- Job: carry half of a vehicle's drive wheel unit, from the side of its mounting plate up to the chassis. 500 a year.
- Datum: the axle's height, and the plate's motor-side face (x = 0, the wheel at negative x).
- Plate edge: vertical, from x = −16.5 to 0, flat from 40 mm below to 40 mm above the axle. At x = −8.25 it has M8 threads 29 mm above and below the axle, and 6 mm pins standing 8 mm out, 12 mm above and below.
- Chassis: a flat underside 65.5 mm above the axle. M6 screws come down at x = 10.5 and 26.5, 8 mm outward of the plate's edge.
- Load: 1,471 N upward at x = −42.5, doubled at floor joints. The chassis may bear only from the first screw on.
- Room: the wheel turns at x = −17.5. The motor lies inward of the plate's edge.
- Splashed and dusty.

The load stands 53 mm from the first chassis screw, so the arm bends under 1,471 × 0.053 = 78 N m. An arm 16 mm wide and 15.5 mm thick, less the 6 mm hole, has a section modulus of 10 × 15.5² / 6 = 400 mm³. That gives 195 MPa, or 390 MPa at a floor joint. S355 would yield, so I take 42CrMo4, quenched and tempered, and paint it.

The shape is a flat L, so its outline is laser-cut from plate and the holes are machined. The leg is 16.5 mm wide, like the plate's edge, and clears the wheel by 1 mm. It is 105.5 mm tall, which takes in both M8 screws.

Their heads sink into 10.5 mm counterbores and leave 5.5 mm of steel to clamp. The pin holes are reamed to 6.05 mm, so the bracket slides on. The chassis threads run through the full 15.5 mm. A 3.2 mm radius eases the inner corner.

The part in CadQuery (millimetres):

```python
"""Left bracket."""

import cadquery as cq

CLEARANCE = {2: 2.4, 3: 3.4, 4: 4.5, 5: 5.5, 6: 6.6, 8: 9}
DOWEL_D, DOWEL_L, DOWEL_PLAY = 6, 16, 0.05  # pressed into one piece, sliding in the other
SPARE = 1  # a blind dowel hole is this much deeper than its pin
PLATE_T = 16.5
BRACKET_W, BRACKET_LOW, BRACKET_TOP, ARM_T, ARM_L, BRACKET_CORNER = 16, -40, 65.5, 15.5, 35, 1.5
BRACKET_ROOT_R = 3.2
BRACKET_SCREW = 8
BRACKET_SCREW_GAP = 58
BRACKET_HEAD_D = 13.5
BRACKET_HEAD_DEPTH = 10.5
BRACKET_DOWEL_GAP = 24
CHASSIS_SCREW, CHASSIS_HOLES = 6, (10.5, 26.5)
BRACKET_SCREWS = [(-PLATE_T / 2, side * BRACKET_SCREW_GAP / 2) for side in (-1, 1)]
BRACKET_DOWELS = [(-PLATE_T / 2, side * BRACKET_DOWEL_GAP / 2) for side in (-1, 1)]

under = BRACKET_TOP - ARM_T

# X runs along the axle, Y up, Z away from the mounting plate
bracket = (
    cq.Workplane("XY")
    .polyline([
        (-PLATE_T, BRACKET_LOW),
        (0, BRACKET_LOW),
        (0, under),
        (ARM_L, under),
        (ARM_L, BRACKET_TOP),
        (-PLATE_T, BRACKET_TOP),
    ])
    .close()
    .extrude(BRACKET_W)
    .edges(cq.selectors.NearestToPointSelector((0, under, BRACKET_W / 2)))
    .fillet(BRACKET_ROOT_R)
    .edges("|Z and (<X or >X or <Y or >Y)")
    .chamfer(BRACKET_CORNER)
    .faces(">Z")
    .workplane(origin=(0, 0, 0))
    .pushPoints(BRACKET_SCREWS)
    .cboreHole(CLEARANCE[BRACKET_SCREW], BRACKET_HEAD_D, BRACKET_HEAD_DEPTH)
)

dowel_holes = (
    cq.Workplane("XY")
    .pushPoints(BRACKET_DOWELS)
    .circle((DOWEL_D + DOWEL_PLAY) / 2)
    .extrude(DOWEL_L / 2 + SPARE)
)

chassis_holes = (
    cq.Workplane("XZ", origin=(0, BRACKET_TOP, BRACKET_W / 2))
    .pushPoints([(x, 0) for x in CHASSIS_HOLES])
    .circle(CHASSIS_SCREW / 2)
    .extrude(ARM_T)
)

result = bracket.cut(dowel_holes).cut(chassis_holes)
```
